- Job: joins the right frame rail of a tracked mower to the beam that carries its track wheels, and supports one end of the electrical box.
- Datum: floor, machine's centre plane, midpoint between the track's end wheels. "Out" is to the right.
- Rail above: underside 266 mm high, flat from 296 to 318 mm out, ending 360 mm behind the datum.
- Beam below: top 146 mm high, 332 mm fore and aft, flat from 390 mm out to wheel openings that start at 406 mm.
- Box end: outer face 314.6 mm out, from 360 to 480 mm behind, lower edge 246 mm high.
- Two gussets, 225 mm ahead and 96 mm behind, and a gearbox plate around 207 mm behind stand on this part and are welded to it and to the rail's outer face. They brace the corner between rail and beam.
- Load: the whole machine on one track, 1,560 N, acting 420 mm out.
- Outdoors, wet grass, knocks.
- 500 a year.

The beam's middle lies 113 mm further out than the rail's, and its top 120 mm below the rail's underside, so the part is an angle: a wall under the rail and a flange on the beam. One laser-cut S235 blank with a single bend gives both.

The load acts 104 mm outside the wall. Just above the bend the wall is narrowest, 617 mm. There 3.42 mm sheet has a section modulus of 1,203 mm³, so the stress is 135 MPa before the gussets help.

The wall's inner face is 314.6 mm out, flush against the box end. Its outer face, at 318 mm, meets the edge of the rail's flat underside. The flange stops at 402 mm, 4 mm short of the wheel openings. A tail runs back to 440 mm and up to 258 mm, which overlaps the box end by 12 mm for a weld. The front edge is cut in a hollow curve. Cut edges are broken by 0.3 mm because hands reach them.

CAD program (CadQuery, mm):

```python
"""Right side plate."""

import cadquery as cq

FRAME_T = 3.42
FRAME_R = 4
EDGE_BREAK = 0.3  # on cut edges that a hand meets, of pieces too large to tumble
TUBE_H = 72
TUBE_R = 4
FRAME_X = 322
FRAME_REAR = 360
FRAME_TOP = 338
FRAME_LOW = FRAME_TOP - TUBE_H
SIDE_X = FRAME_X - TUBE_R - FRAME_T  # inner face of a side plate
FLANGE_X = 402
IDLER_Y = 332
BEAM_TOP = 146
BOX_LOW = 246


def rims(sheet):
    """The edges in which the two sides of a sheet meet its outline."""
    bend = FRAME_T + FRAME_R + 0.1

    def is_rim(e):
        c = e.Center()
        across = e.Length() < FRAME_T + 0.1
        bend_line = abs(c.y) < 1 and c.x < bend and c.z < BEAM_TOP + bend
        return not across and not bend_line

    return sheet.edges().filter(is_rim)


def make_left_side_plate(edge=EDGE_BREAK):
    """Its origin is on the floor under its inner face."""
    foot = BEAM_TOP + FRAME_T + FRAME_R
    width = FLANGE_X - SIDE_X
    sheet = (
        cq.Workplane("XZ")
        .moveTo(0, FRAME_LOW)
        .lineTo(0, BEAM_TOP)
        .lineTo(width, BEAM_TOP)
        .lineTo(width, BEAM_TOP + FRAME_T)
        .lineTo(FRAME_T, BEAM_TOP + FRAME_T)
        .lineTo(FRAME_T, FRAME_LOW)
        .close()
        .extrude(500, both=True)
        .edges(cq.selectors.NearestToPointSelector((FRAME_T, 0, BEAM_TOP + FRAME_T)))
        .fillet(FRAME_R)
        .edges(cq.selectors.NearestToPointSelector((0, 0, BEAM_TOP)))
        .fillet(FRAME_R + FRAME_T)
    )
    outline = (
        cq.Workplane("YZ")
        .moveTo(-312, 161)
        .lineTo(-IDLER_Y, foot + 4)
        .lineTo(-IDLER_Y, BEAM_TOP - 5)
        .lineTo(IDLER_Y, BEAM_TOP - 5)
        .lineTo(IDLER_Y, foot + 16)
        .lineTo(395, 208)
        .lineTo(440, BOX_LOW - 4)
        .lineTo(440, BOX_LOW + 12)
        .lineTo(FRAME_REAR, BOX_LOW + 12)
        .lineTo(FRAME_REAR, FRAME_LOW)
        .lineTo(-298, FRAME_LOW)
        .lineTo(-298, FRAME_LOW - 4)
        .threePointArc((-262, 212), (-312, 161))
        .close()
        .extrude(100, both=True)
    )
    return rims(sheet.intersect(outline)).chamfer(edge)


result = make_left_side_plate().mirror("YZ")
```
